Inside a toy robot's forearm, this open housing holds the trigger works of five spring darts. Distances run back from the flange of the barrels, z = 0. The dart tails, 3 mm thick with a notch 2.3 mm long, enter on 11.3 mm radius at 18, 90, 162, 234 and 306°, and the sleeves round them must stop at z -2.5. A catch ring, 1.5 mm thick, lies at z 2 with 2 mm holes on 19.6 mm radius at 113, 198 and 310°. A cam turns on a central pin with a 3.2 mm tip. A 2 mm gear pin runs at 14.45 mm radius, 48°. A leaf switch, which the cam closes once a shot, is screwed down at z 9.6 on 21.3 mm radius, 333°. Six 0.9 mm leads come in through the wall at the lid, at 180°; two of them go on through the floor to a lamp, at 22 mm radius, 270°. The lid meets the housing at z 23.5, and the motor's axis lies in that plane: 20 mm across, 15 mm over its flats, 25 mm long, with a rear nub 10 mm across. Its front face is centred at 6.1 mm radius, 135°, and its shaft points to 73°. Lid and barrels are screwed on at 22 mm radius, 8, 148 and 288°. Caught darts pull forward with 23 N in all. The forearm leaves a radius of 30 mm at the lid and 29 mm at the barrels, but one of its ribs closes round the housing at z 1 to 2.2, on 28.4 mm radius. 100,000 a year.

Cam, catches and dart tails must line up within tenths, so one ABS moulding locates them all. The tub's 2 mm floor is itself the breech.

Five 3.25 mm bores pass the tails. Each continues in a guide that stands 2.5 mm forward. The bore is then 4.5 mm long, longer than the 2.3 mm notch, so the tail can't hook on its way back. The guides' ends also stop the sleeves.

The catch ring lies on the floor over three pegs, and the floor takes the darts' 23 N directly. A central boss, 7.4 mm across, lengthens the press seat of the cam's pin. Beside it is the gear pin's bearing.

The motor lies half in the tub, on ribs that meet its flat and its rear nub. Three posts take the lid's screws from one end and the barrels' from the other. Walls are 1.4 mm, and 2° of draft takes the radius from 29.2 to 28.4 mm.

CAD program (FreeCAD, mm):

```python
"""Launcher case. z runs back, as in the brief, but the flange of the barrels lies at BREECH_Z = -69 here. Angles run from x toward y."""

import math
import FreeCAD as App
import Part
from FreeCAD import Vector

RIB = 1.2
RIB_DRAFT = 0.6
BOSS_DRAFT = 0.8
TIGHT = 0.05  # a press seat on its shaft; the knurl stands 0.15 higher, so it grips by 0.2, and is drawn plain
SMALL_SCREW_D, SMALL_SCREW_PILOT, SMALL_SCREW_BOSS = 2.2, 1.7, 4.2
HOSE_D = 4
BARRELS = 5
BARREL_R = 11.3
BREECH_Z = -69
LAUNCHER_R, LAUNCHER_SPLIT, LAUNCHER_TURN, LAUNCHER_MOTOR_TURN = 29.2, -45.5, 48, 115
LAUNCHER_SCREW_R, LAUNCHER_SCREW_TURNS, LAMP_WIRES_TURN = 22, (100, 240, 320), 222
PUSHER_D = 4.8
TAIL_BORE = 3.25
GUIDE_LENGTH = 2.5
CATCH_Z = (-67, -65.5)
CATCH_EARS = (19.6, (65, 150, 262))
CAM_Z = (-62.4, -59, -56.8)
LEAF_SWITCH_AT = (5.5, -20.6)
CAM_PIN_TIP = 3.2
MODULE = 0.5
CLOSER = 0.05
PINION = 10
CAM_TEETH = 48
GEAR_PIN = 2
GEAR_PLAY = 0.12
CASE_WALL = 1.4
WORM_CENTRE = 10.2
WORM_DISTANCE = 11.45
MOTOR_FLATS = 15
MOTOR_LENGTH = 25
MOTOR_NUB = (10, 2)


def tan(degrees):
    return math.tan(math.radians(degrees))


def polar(radius, degrees):
    return radius * math.cos(math.radians(degrees)), radius * math.sin(math.radians(degrees))


def turned(profile, at=(0, 0)):
    """A profile of (radius, level), revolved about a z axis through at."""
    tips = [(0, profile[0][1]), *profile, (0, profile[-1][1])]
    points = [Vector(radius, 0, level) for radius, level in tips]
    face = Part.Face(Part.makePolygon(points + points[:1]))
    return face.revolve(Vector(0, 0, 0), Vector(0, 0, 1), 360).translated(Vector(at[0], at[1], 0))


def rod(diameter, at, start, end, draft=0.0):
    """A cylinder, or a cone that narrows toward end."""
    return turned([(diameter / 2, start), (diameter / 2 - abs(end - start) * tan(draft), end)], at)


def peg(diameter, at, tip, grip):
    """A pin with a lead-in at its tip, that runs down into the floor."""
    r = diameter / 2
    return turned([(r - 0.3, tip), (r, tip - 0.5), (r, tip - grip)], at)


def boss(at, top):
    """A boss for a small screw, with a blind hole and a lead-in, from its top down into the floor. The hole has draft."""
    bore, depth = SMALL_SCREW_PILOT + 0.05, 4.5 * SMALL_SCREW_D
    return turned([(bore / 2 - depth * tan(BOSS_DRAFT), top - depth), (bore / 2, top - 0.5), (bore / 2 + 0.3, top),
                   (SMALL_SCREW_BOSS / 2, top), (SMALL_SCREW_BOSS / 2 + 60 * tan(BOSS_DRAFT), top - 60)], at)


def rib(x0, x1, y0, y1, top):
    """A drafted rib, from its top down into the floor."""
    wires = []
    for level, grow in ((top, 0), (top - 60, 60 * tan(RIB_DRAFT))):
        corners = [Vector(x0 - grow, y0 - grow, level), Vector(x1 + grow, y0 - grow, level),
                   Vector(x1 + grow, y1 + grow, level), Vector(x0 - grow, y1 + grow, level)]
        wires.append(Part.makePolygon(corners + corners[:1]))
    return Part.makeLoft(wires, True, True)


def centres(teeth, mate):
    return MODULE * (teeth + mate) / 2 - CLOSER


BARREL_AT = [polar(BARREL_R, 90 + 360 * k / BARRELS) for k in range(BARRELS)]
LAUNCHER_GEAR_AT = polar(centres(CAM_TEETH, PINION), LAUNCHER_TURN)
# The motor's shaft runs along x of its frame, and the seam of the case is its xy plane.
LAUNCHER_MOTOR = (App.Placement(Vector(*LAUNCHER_GEAR_AT, LAUNCHER_SPLIT), App.Rotation(Vector(0, 0, 1), LAUNCHER_TURN + LAUNCHER_MOTOR_TURN - 90))
                  * App.Placement(Vector(-WORM_CENTRE, WORM_DISTANCE, 0), App.Rotation()))
LAUNCHER_SCREWS = [polar(LAUNCHER_SCREW_R, LAUNCHER_TURN + turn) for turn in LAUNCHER_SCREW_TURNS]
CATCH_PEGS = [polar(CATCH_EARS[0], LAUNCHER_TURN + turn) for turn in CATCH_EARS[1]]
LAMP_WIRES = polar(LAUNCHER_SCREW_R, LAUNCHER_TURN + LAMP_WIRES_TURN)
LEAF_SWITCH_Z = CAM_Z[1] - 0.4

# The tub, whose floor is the breech
floor = CATCH_Z[0]
guide = BREECH_Z - GUIDE_LENGTH  # its bore is longer than the notch, so the tail leads the barb back into it

# Features inside
inside = [boss(at, LAUNCHER_SPLIT) for at in LAUNCHER_SCREWS]
inside += [peg(2 - GEAR_PLAY, at, CATCH_Z[1] + 1.2, 2.8) for at in CATCH_PEGS]
switch = App.Rotation(Vector(0, 0, 1), LAUNCHER_TURN).multVec(Vector(*LEAF_SWITCH_AT, 0))
inside.append(boss((switch.x, switch.y), LEAF_SWITCH_Z))

# The ribs that hold the motor, and the notch for its rear nub
ribs = [rib(-MOTOR_LENGTH - 0.3 - RIB, -MOTOR_LENGTH - 0.3, -6.5, 12, 0),
        rib(-23.4, -22.2, -6, 6, -(MOTOR_FLATS / 2 + 0.03))]
inside += [each.transformed(LAUNCHER_MOTOR.toMatrix()) for each in ribs]
notch_end = -MOTOR_LENGTH - MOTOR_NUB[1] - 0.2
notch = Part.makeCylinder((MOTOR_NUB[0] + 0.05) / 2, 1 - MOTOR_LENGTH - notch_end, Vector(notch_end, 0, 0), Vector(1, 0, 0))

# Holes
holes = [notch.transformed(LAUNCHER_MOTOR.toMatrix()),
         Part.makeCylinder(HOSE_D / 2, 5, Vector(-31, 0, LAUNCHER_SPLIT), Vector(1, 0, 0))]
holes += [rod(SMALL_SCREW_PILOT + 0.05, at, BREECH_Z, BREECH_Z + 5.5, BOSS_DRAFT) for at in LAUNCHER_SCREWS]
r = TAIL_BORE / 2
holes += [turned([(r + 0.2, floor), (r, floor - 0.3), (r, guide + 0.3), (r + 0.2, guide)], at) for at in BARREL_AT]
r = (CAM_PIN_TIP - TIGHT) / 2
holes += [turned([(r + 0.2, floor + 0.05), (r, floor - 0.25), (r, BREECH_Z - 4)]),
          rod(GEAR_PIN + GEAR_PLAY, LAUNCHER_GEAR_AT, floor + 0.1, BREECH_Z - 1),
          rod(3, LAMP_WIRES, floor + 0.1, BREECH_Z - 1)]

raised = [rod(7.4, (0, 0), floor - 1, BREECH_Z - 2, 1)]
raised += [rod(PUSHER_D + 0.1, at, floor - 1, guide, BOSS_DRAFT) for at in BARREL_AT]
outside = rod(2 * LAUNCHER_R, (0, 0), LAUNCHER_SPLIT, BREECH_Z, 2).fuse(raised).removeSplitter()
hollow = rod(2 * (LAUNCHER_R - CASE_WALL), (0, 0), LAUNCHER_SPLIT, floor, 2).cut(inside)

result = outside.cut(hollow).cut(holes).removeSplitter()
Part.show(result)
```
